- When a mower's belt clutch is open, two slack V-belts hang below the engine pulley. An M10 × 70 bolt, threaded to the head and with a locking patch on the thread next to it, lying across under them keeps them close to it. This part holds that bolt.
- Datum: top of the steel engine bed, and the belts' middle plane.
- Bolt axis: level, square to the belts, 83 mm above the bed. The belts fill 18 mm each side of the plane, and the bolt must reach past both.
- The bolt goes in from the outboard side, so that it can be drawn to change belts.
- A guard sheet stands 64 mm outboard of the plane; the bolt's head must stay inside it.
- Load: two belts of 0.23 kg, flapping.
- Engine vibration. 300 a year.

The load is only a few newtons, so the thread sets the size, not strength. The bolt hangs from one end and must not shake loose. I therefore want a full thread in the post itself, with no nut to hold when belts are changed. The thread alone would work loose under the engine's vibration; the bolt's locking patch holds it. The patch must lie in the 12.7 mm next to the head, which is all that the post grips; one near the tip would pass right through. A bolt that has come to turn in freely by hand is replaced.

A 12.7 mm S235 plate gives 1.27 diameters of M10 thread. Laser-cut, it is a strip 24 mm wide, with the hole's centre 83 mm above its foot and 7 mm of metal over the hole. The top corners have 6 mm radii. The square foot, 24 × 12.7 mm, is welded straight to the bed.

Its inboard face stands 36 mm from the belts' middle plane, 18 mm clear of the nearer belt. The bolt then reaches 21 mm past the plane on the far side, so it covers both belts. Its head ends about 9 mm short of the guard.

CAD program (FreeCAD, mm):

```python
"""Keeper post. The origin is on the bolt's axis, in the inboard face; y is up and z points outboard. The bed's top is at y = -height, and the belts' middle plane at z = -36."""

import FreeCAD as App
import Part
from FreeCAD import Vector

T5 = 4.76
T12 = 12.7
SQUARE = 38.1
PIVOT = (345, 265)
DECK_Z = PIVOT[1] + SQUARE / 2
BED_Z = DECK_Z + T5
KEEPER = (628, 372)

height = KEEPER[1] - BED_Z
d = 10
width = 24
t = T12

post = Part.makeBox(width, height + width / 2, t, Vector(-width / 2, -height, 0))
corners = [
    e for e in post.Edges
    if abs(e.CenterOfMass.x) > width / 2 - 0.01 and e.CenterOfMass.y > width / 2 - 0.01
]
post = post.makeFillet(6, corners)
post = post.cut(Part.makeCylinder(d / 2, t + 2, Vector(0, 0, -1)))

result = post
Part.show(result)
```
